A linear axis needs a fixed roof that keeps dropped M2.5 screws off its rails and belt. Heights are from the rail seat, widths from the axis's middle.

The roof spans 618 mm between two end plates and can be held only there: the moving carriage reaches round both its long edges. Each end plate has 3.4 mm holes at ±69, 26 up.

Underneath, stops and carriage parts rise to 26 within ±50. Further out the carriage is a flat plate whose top is at 21. Its uprights pass outside at ±76, and the table they carry has its underside at 45. Someone will lay a hand tool on the roof, so allow 10 N at mid-length without contact below. Two go into each machine, and we build 300 machines a year.

Held only at its ends, this roof is a beam 618 long, and sag decides its section. A flat strip 2.5 thick and 146 wide would sag about 1.4 mm under its own weight and nearly touch the stops.

So each long edge is thickened into a bar 8 wide and 8 high. The second moment of area rises from 190 to about 1,550 mm⁴, and the sag falls to 0.2 mm. A 10 N tool adds 0.5 mm. The underside lies at 27.5, which leaves 1.5 mm over the stops, so both together still clear.

The bars end at 22, 1 mm above the carriage's plate, which is more than the 0.7 mm of sag, and the sides at ±73 stay 3 mm from its uprights. The bars also give room for the M3 threads, 8 deep in each end. It is extruded in 6063-T6, sawn, tapped and anodised.

CAD program (CadQuery, mm):

```python
"""Y cover."""

import cadquery as cq

PITCH = {3: 0.5, 4: 0.7, 5: 0.8, 6: 1, 8: 1.25}
CORE = {3: 2.5, 4: 3.3, 5: 4.2, 6: 5, 8: 6.8}
COVER_Z = 28
Y_W = 146
Y_L = 618
Y_TOP = 30
Y_COVER_PORT = (69, 26)


def blind(d, depth, core, beyond):
    """A hole along +X finished to d, in a drilled hole that runs on and ends in the drill's point."""
    return (
        cq.Workplane("XY")
        .polyline([
            (0, 0),
            (0, d / 2),
            (depth, d / 2),
            (depth, core / 2),
            (depth + beyond, core / 2),
            (depth + beyond + 0.3 * core, 0),
        ])
        .close()
        .revolve(360, (0, 0), (1, 0))
    )


def tapped(size, depth):
    return blind(size, depth, CORE[size], 3 * PITCH[size])


edge, (port, port_z) = Y_W / 2, Y_COVER_PORT
half = [(port - 4, COVER_Z - 0.5), (port - 4, port_z - 4), (edge, port_z - 4), (edge, Y_TOP)]

part = (
    cq.Workplane("YZ")
    .polyline(half + [(-y, z) for y, z in reversed(half)])
    .close()
    .extrude(Y_L / 2, both=True)
    .edges("|X and (not <Z)")
    .fillet(2)
    .edges("|X and <Z")
    .fillet(1)
)

hole = tapped(3, 8)
for x, angle in ((-Y_L / 2, 0), (Y_L / 2, 180)):
    for y in (-port, port):
        part = part.cut(hole.rotate((0, 0, 0), (0, 0, 1), angle).translate((x, y, port_z)))

result = part
```
